A standard servo hangs output-down in a drone's frame, where it turns the cam of a cargo latch, and it needs a mount that stands on two M3 spacers. With the output axis as origin, the spacers are at (-45, 0) and (27, 0), the servo's case is 40.4 x 20 mm and centred at (-10.1, 0), and its 2.5 mm thick ears take M3 x 6 screws from below at x = -34.85 and 14.65, y = ±5. The servo can stall at 2 N m, loose nuts are not allowed over the latch, and 150 mounts are needed a year.

The mount only has to hold four ear screws and reach two spacers, so a flat plate does it: 83 x 29 mm, laser cut from 7075.

The thickness comes from the threads. Without nuts, the ear screws must hold in the plate itself. An M3 x 6 screw through a 2.5 mm ear has 3.5 mm left, which fills a 3 mm plate. The stronger 7075 suits threads that short.

The window is 0.5 mm larger than the case each way, so it locates the servo within 0.25 mm and the case doesn't bind. About 2.8 mm of metal stays between the window and each thread, and 4.25 mm along the long sides. A stall puts 2,000 / 72 = 28 N sideways on each spacer, which is little for an M3 screw.

The model, in OpenSCAD:

```openscad
// Servo plate.

$fn = 96;

m3_clear = 3.4;
servo_ears = [for (x = [-34.85, 14.65], y = [-5, 5]) [x, y]];  // standard servo, 49.5 x 10
servo_posts = [[-45, 0], [27, 0]];
servo_case = [40.4, 20, 36.7];
servo_mid = -10.1;
servo_plate_t = 3;

left = servo_posts[0][0];
right = servo_posts[1][0];

module rounded_rectangle(width, height, r) {
    offset(r = r)
        square([width - 2 * r, height - 2 * r], center = true);
}

linear_extrude(height = servo_plate_t)
    difference() {
        translate([(left + right) / 2, 0])
            rounded_rectangle(right - left + 11, servo_case[1] + 9, 6);
        translate([servo_mid, 0])
            rounded_rectangle(servo_case[0] + 0.5, servo_case[1] + 0.5, 1);
        for (p = servo_posts)
            translate(p)
                circle(d = m3_clear);
        for (p = servo_ears)
            translate(p)
                circle(d = 3);
    }
```
